An industrial arm's shoulder has a cheek with a drive in it, and this part closes that cheek. We need 400 a year. Coordinates are x and z from the base axis and the floor, y from the arm's middle plane, in mm.
- The cheek ends in a flat rim at y = −103. Its edge is R91 about (−50, 375), runs through hollow curves R44 about (123, 273) and R58 about (−162, 276), and follows a 45° cone about the base axis, R119.5 at its foot, down to z = 231. Just below, at z = 230.5, the casting stands out beyond the rim in a ledge, to y = −119.
- Foam with 1 mm washers keeps the part 1 mm off the rim.
- The cheek has four Ø5.5 holes at (−85, 281), (44, 310), (−29, 250) and (29, 250), reached only from inside the arm.
- Screw heads within Ø75 about (−50, 375) stand out to y = −109.
- The outer face is in full view and must have no holes.
- It takes knocks, dust and splashes, but no working load.

With no holes allowed outside, the screws have to come from within. The cover therefore has four Ø14 bosses with blind M5 threads, 11 mm deep, opposite the cheek's holes. Each boss is tied to the nearest wall.

It is a shallow shell with a curved, bevelled outside, which suits a sand casting in A356 at this volume. The bearing face, at y = −104, is milled flat and the threads are tapped from the same side. The rim is about 5 mm wide, enough to press the foam all round.

The flat outer face lies at y = −125 and is 4.2 mm thick, so the inside clears the drive's screw heads by nearly 12 mm. From the rim the sides lean in by 21 mm to that face, and large radii round both edges, so a knock meets no sharp corner. The foot slopes by 1.3° for draft. It is left as cast only 0.5 mm above the ledge, closer than a sand casting is sure to hold, so a foot that comes out low is milled back to z = 231. The sides of the bosses, 17 mm tall, and the inside of the foot would tear the sand if they stood parallel to the draw, so they have 2° of draft and thicken toward the outer face, the bosses from Ø14 to Ø15.2. The outside is painted.

The model, in FreeCAD:

```python
"""Shoulder cover near."""

import math
import FreeCAD as App
import Part
from FreeCAD import Vector

J2_X, J2_Z = -50, 375
DRAFT = 1  # all housings part at their middle plane
CORE_DRAFT = 2  # of the bosses and of the foot's inside
GASKET_GAP = 0.8
FOAM_GAP = 1
BASE_R = 117.5
COLLAR_TOP, CHEEK_R, POCKET_FLOOR = 229, 93, 269
CHEEK_LAND = 103
CHEEK_RIM = 108
CHEEK_OUT = 125
CHEEK_BEVEL = 21
CHEEK = [(175, 180, 30), (123, 273, -42), (J2_X, J2_Z, CHEEK_R), (-162, 276, -56), (-112, 160, 30)]
CHEEK_EDGES, BELLY_BLEND = (16, 13), 12  # round the flat, round the rim
CHEEK_COVER_FOOT = COLLAR_TOP + 2
PITCH = 0.8
CHEEK_WALL, COVER_WALL = 7.5, 3.6
NEAR_THREAD = 5
ACCESS_POINTS = [(-85, 281), (44, 310)]
CHEEK_SCREWS = [*ACCESS_POINTS, (-29, 250), (29, 250)]
CHEEK_BOSS = 14
FAR = 500
SLOPE = math.tan(math.radians(DRAFT))


def polar(r, angle):
    return r * math.cos(math.radians(angle)), r * math.sin(math.radians(angle))


def wrap(circles, inset, y):
    """The arcs (start, middle, end) of an outline; straight tangents join them."""
    circles = [(x, z, r - inset) for x, z, r in circles]
    normals = []
    for (ax, az, ra), (bx, bz, rb) in zip(circles, circles[1:] + circles[:1]):
        length = math.hypot(bx - ax, bz - az)
        normals.append(math.degrees(math.atan2(bz - az, bx - ax) - math.acos((ra - rb) / length)))
    arcs = []
    for (x, z, r), first, last in zip(circles, normals[-1:] + normals, normals):
        sweep = (last - first) % 360 if r > 0 else -((first - last) % 360)
        points = []
        for k in (0, 0.5, 1):
            dx, dz = polar(r, first + sweep * k)
            points.append(Vector(x + dx, y, z + dz))
        arcs.append(points)
    return arcs


def outline(circles, inset, y):
    arcs, edges = wrap(circles, inset, y), []
    for (start, middle, end), following in zip(arcs, arcs[1:] + arcs[:1]):
        edges += [Part.Arc(start, middle, end).toShape(), Part.LineSegment(end, following[0]).toShape()]
    return Part.Wire(edges)


def tapered(circles, y0, y1):
    """A side outline drawn from y0 to y1, where it is thicker by the draft."""
    more = abs(y1 - y0) * math.tan(math.radians(CORE_DRAFT))
    return Part.makeLoft([outline(circles, 0, y0), outline(circles, -more, y1)], True, True)


def drafted(circles, half, bevel):
    """A side outline drawn to both sides with draft; bevel is (where it starts, how far it goes in)."""
    steps = [(-half, bevel[1]), (-bevel[0], 0), (0, 0), (bevel[0], 0), (half, bevel[1])]
    return Part.makeLoft([outline(circles, more + abs(y) * SLOPE, y) for y, more in steps], True, True)


def edges_where(part, test):
    """The edges that pass a test at their ends and in the middle."""
    return [e for e in part.Edges if all(test(p) for p in e.discretize(5))]


def near(a, b):
    return abs(a - b) < 0.02


def shoulder_bowl(inset=0):
    """The 45 degree bowl that grows out of the collar."""
    low = COLLAR_TOP + math.sqrt(2) * inset - 80
    return Part.makeCone(BASE_R - 80, BASE_R + 320, 400, Vector(0, 0, low))


def shoulder_skin():
    """Casting and covers in one, before the fork is opened."""
    skin = drafted(CHEEK, CHEEK_OUT, (CHEEK_RIM, CHEEK_BEVEL))
    for y, r in zip((CHEEK_OUT, CHEEK_RIM), CHEEK_EDGES):
        skin = skin.makeFillet(r, edges_where(skin, lambda p: near(abs(p.y), y)))
    skin = skin.common(shoulder_bowl())
    belly = edges_where(skin, lambda p: abs(p.y) > CHEEK_RIM and near(math.hypot(p.x, p.y) - BASE_R, p.z - COLLAR_TOP))
    return skin.makeFillet(BELLY_BLEND, belly)


def cheek_bosses(points, y0, y1):
    """Bosses of the cover screws, each tied to the nearest wall."""
    bosses = []
    for x, z in points:
        dx, dz = (0, -20) if z < POCKET_FLOOR else (math.copysign(12, x), 0)
        bosses.append(tapered([(x, z, CHEEK_BOSS / 2), (x + dx, z + dz, CHEEK_BOSS / 2)], y0, y1))
    return bosses


def concealed_screw(x, y, z, depth=11):
    """A tapped hole that goes in along +y."""
    along = Vector(0, 1, 0)
    r = (NEAR_THREAD - PITCH) / 2
    drilled = depth + 3 * PITCH
    thread = Part.makeCylinder(NEAR_THREAD / 2, depth + 0.01, Vector(x, y - 0.01, z), along)
    drill = Part.makeCylinder(r, drilled, Vector(x, y, z), along)
    tip = Part.makeCone(r, 0, 0.6 * r, Vector(x, y + drilled, z), along)
    return thread.fuse([drill, tip]).removeSplitter()


def shoulder_cover_body(land):
    """The cover's outside, drawn at +y; it is mirrored to this part's side."""
    corners = [(land, CHEEK_COVER_FOOT), (FAR, CHEEK_COVER_FOOT + FAR * SLOPE), (FAR, FAR), (land, FAR), (land, CHEEK_COVER_FOOT)]
    zone = Part.Face(Part.makePolygon([Vector(-FAR, y, z) for y, z in corners]))
    return shoulder_skin().common(zone.extrude(Vector(2 * FAR, 0, 0)))


def shoulder_cover_room():
    land, wall = CHEEK_LAND + GASKET_GAP, COVER_WALL + 0.6
    steps = [(land - 2, CHEEK_WALL - 0.5), (CHEEK_RIM - 1, CHEEK_WALL), (CHEEK_OUT - wall, CHEEK_BEVEL + wall)]
    room = Part.makeLoft([outline(CHEEK, inset, y) for y, inset in steps], True, True)
    room = room.common(shoulder_bowl(wall + 2))
    foot = Part.makeBox(2 * FAR, 2 * FAR, FAR, Vector(-FAR, -FAR, -FAR))  # the foot, with draft
    foot.rotate(Vector(0, 0, 0), Vector(1, 0, 0), CORE_DRAFT)
    foot.translate(Vector(0, land, CHEEK_COVER_FOOT + wall + 1))
    return room.cut(foot).cut(cheek_bosses(CHEEK_SCREWS, land, CHEEK_OUT))


land = CHEEK_LAND + FOAM_GAP
body = shoulder_cover_body(land)
room = shoulder_cover_room()
cuts = [concealed_screw(x, land, z) for x, z in CHEEK_SCREWS]

cover = body.cut(room).cut(cuts)

result = cover.mirror(Vector(0, 0, 0), Vector(0, 1, 0))
Part.show(result)
```
